This gear turns the axle of a small toy's driven wheel: 140 rpm, 29 mN m in normal running and 76 mN m when a child holds the wheel.

- Axle: stainless, 2.00 mm, knurled under the gear.
- Ends: two fixed thrust faces, at 0 (the datum) and 7.0 mm along the axle.
- Driver: a 10-tooth pinion at 518 rpm, module 0.5, 20°, profile shift +0.4, tips 6.3 mm and roots 4.2 mm across. Its axis is 11.75 mm from ours, and its teeth lie from 0.2 to 4.0.
- On the pinion's shaft, from 4.0 to 6.8, sits a larger wheel 18.5 mm across.
- The case leaves a radius of 10.2 mm round our axle.

Greased and closed in. 200,000 a year.

518 to 140 rpm from 10 teeth gives 37, and 47 teeth × 0.5/2 is the 11.75 mm centre distance. A shift of −0.4 matches the pinion. The tips come to 19.0 mm across, 0.7 mm inside the case.

The held wheel puts 76/9.25 = 8.2 N on the teeth. They are 2.8 mm wide, from 0.2 to 3.0, which leaves 1 mm to the large wheel beside them.

The grip on the axle decides the rest. A hub carries the 1.96 mm bore on to 6.8, so the press fit is 6 mm long between its lead-ins and sees 76 N/(π × 2 × 6) = 2 MPa of shear. The large wheel comes within 2.5 mm of our axis, so the hub is 4.3 mm across at its end and clears it by about 0.3. Hub and gear also set the end play, 0.2 mm at each thrust face.

Moulded acetal suits both teeth and press fit. Both ends of the bore have a 30° lead-in for the knurl.

The part in CadQuery (millimetres):

```python
"""Output gear, on the z axis. The thrust face at 0 in the brief lies at z = 51.9 here, and z runs the same way."""

from math import acos, cos, degrees, pi, radians, sin, tan
import cadquery as cq

DRAFT = 0.7
MODULE, SHIFT, ADDENDUM, BACKLASH, PRESSURE = 0.5, 0.4, 0.9, 0.1, 20
STAGES = [(8, 30), (10, 36), (10, 37)]
SHAFT_PRESS = 1.96
GEAR_IN = 52.1
GEAR_OUT = 58.7
GEAR_FACE = 2.8


def slope(angle):
    return tan(radians(angle))


def polar(r, angle):
    return r * cos(radians(angle)), r * sin(radians(angle))


def gear_outline(teeth, shift, z):
    """Involute teeth, each flank one arc; a tooth stands on +y."""
    pitch_r, alpha = MODULE * teeth / 2, radians(PRESSURE)
    base, tip, root = pitch_r * cos(alpha), pitch_r + MODULE * (ADDENDUM + shift), pitch_r - MODULE * (1.2 - shift)
    involute = lambda a: tan(a) - a
    thick = MODULE * (pi / 2 + 2 * shift * tan(alpha)) - BACKLASH / 2
    half = lambda r: degrees(thick / (2 * pitch_r) + involute(alpha) - involute(acos(min(base / r, 1))))
    low = max(base, root)
    mid = low + 0.45 * (tip - low)
    outline = cq.Workplane("XY", origin=(0, 0, z))
    for k in range(teeth):
        a = 90 + 360 * k / teeth
        start = polar(root, a - half(low))
        outline = outline.lineTo(*start) if k else outline.moveTo(*start)
        if root < low:
            outline = outline.lineTo(*polar(low, a - half(low)))
        outline = (
            outline.threePointArc(polar(mid, a - half(mid)), polar(tip, a - half(tip)))
            .lineTo(*polar(tip, a + half(tip)))
            .threePointArc(polar(mid, a + half(mid)), polar(low, a + half(low)))
        )
        if root < low:
            outline = outline.lineTo(*polar(root, a + half(low)))
    return outline.close()


def post(d, root, tip):
    """A round body that is d across at tip and widens toward root."""
    foot = d / 2 + (tip - root) * slope(DRAFT)
    return (
        cq.Workplane("XZ")
        .polyline([(0, root), (foot, root), (d / 2, tip), (0, tip)])
        .close()
        .revolve(360, (0, 0), (0, 1))
    )


def shaft_hole(d, z0, z1):
    """The bore as a solid, with a lead-in at both ends."""
    r, mouth = d / 2, d / 2 + 0.3 * slope(30)
    return (
        cq.Workplane("XZ")
        .polyline([(0, z0), (mouth, z0), (r, z0 + 0.3), (r, z1 - 0.3), (mouth, z1), (0, z1)])
        .close()
        .revolve(360, (0, 0), (0, 1))
    )


result = (
    gear_outline(STAGES[2][1], -SHIFT, GEAR_IN)
    .extrude(GEAR_FACE)
    .union(post(4.3, GEAR_IN + GEAR_FACE, GEAR_OUT))
    .cut(shaft_hole(SHAFT_PRESS, GEAR_IN, GEAR_OUT))
)
```
